- Front stop for a drone's battery, which slides in from behind by feel. Two stops stand side by side, 32 mm between centres.
- Datum: the battery's nose at x = 0, x forward; the floor plate's top at z = 0.
- Battery: 660 g, 50 mm wide, from z = 1.5 to z = 39.5, with its edges rounded to a 3 mm radius. Some packs are 2 mm taller, and a used one may swell by 2 mm more.
- Upper plate: underside at z = 45.
- Fixing: each stop is glued to the floor plate.
- Behind each stop: a hexagonal post, 5.5 mm across flats, its flat at x = 16.
- The stop also keeps the battery's nose from lifting.
- Load: the battery at 3 g forward, 19 N over both.
- Damp air; 10 a year.

The battery's height can vary by 4 mm, so the stop has to give. Closed-cell foam does, and it takes up no water. The whole function lies in the side profile, so I cut that from 12 mm sheet by laser. I take EVA foam, which is free of chlorine and holds well with contact adhesive: neoprene and PVC foams give off hydrogen chloride under the laser, and polyethylene is hard to glue.

The block fills the 16 mm between nose and post and the full 45 mm between the plates, so it can't tip. At 3 g the pressure is about 19 N over two faces of 12 × 32 mm, or 0.025 MPa, which is gentle on a soft pack.

A lip reaches 16 mm back over the battery. Its first 6 mm lie level at z = 39.5. The pack's rounded edge takes up 3 mm of that; the other 3 mm lie on top of a standard pack and hold the nose down. From there the underside slopes up to z = 43 at the tip, where the lip is 2 mm thick, so an incoming pack finds its way under. Above the lip is a gap, 2.5 mm high over the level part, which leaves a band of foam 3 mm thick with its tip propped on the upper plate. A taller pack bends the band up into the gap. The tallest, at 42 mm, has its top at z = 43.5, which is 0.5 mm above the tip's underside, so its rounded edge has to squeeze the tip from 2 mm to 1.5 mm on the way in. It closes the gap and squeezes the band from 3 mm to 1.5 mm, or by half. Without the gap it would squeeze 5.5 mm of foam to 1.5 mm, or by 73%; foam pressed that far keeps a lasting dent, and then a standard pack's nose can lift. Even at half, EVA can keep a slight dent if a tall pack stays in for long: after such a pack, renew any stop whose lip no longer touches a standard one.

The gap also makes the hold softer: a hard jolt can lift a standard pack's nose by 2.5 mm before the band meets the plate. I still have to try this on the first pair, with the drone turned over and a standard pack strapped in. The two lips then carry about half the pack's weight, 3 N, and the gap mustn't close.

The part in CadQuery (millimetres):

```python
"""Battery bumper. Seen from the side, with the battery's nose at x = 0 and height along y (the brief's z): the sloping lip leads it in and holds it down."""

import cadquery as cq

PLATE_T = 1.5
BAY_H = 45  # the battery may be 2 oversize, and swell by 2 more
BATTERY = (50, 160, 38)
BUMPER_W, BUMPER_L, BUMPER_LIP = 12, 16, 16  # its length sets the centre of mass amid the rotors
BUMPER_LIP_T = 3  # a tall battery bends the lip into the gap above it, and squeezes it only by half
BATTERY_PAD = (10, 136, 1.5)  # two strips that run out to the plate's edge, so that the battery meets no step
BATTERY_TOP = PLATE_T + BATTERY_PAD[2] + BATTERY[2]

top = BATTERY_TOP - PLATE_T
bumper = (
    cq.Workplane("XY")
    .polyline([(0, 0), (BUMPER_L, 0), (BUMPER_L, BAY_H), (0, BAY_H), (0, top + BUMPER_LIP_T), (-6, top + BUMPER_LIP_T), (-13, BAY_H),
               (-BUMPER_LIP, BAY_H), (-BUMPER_LIP, BAY_H - 2), (-6, top), (0, top)])
    .close()
    .extrude(BUMPER_W)
)

result = bumper
```
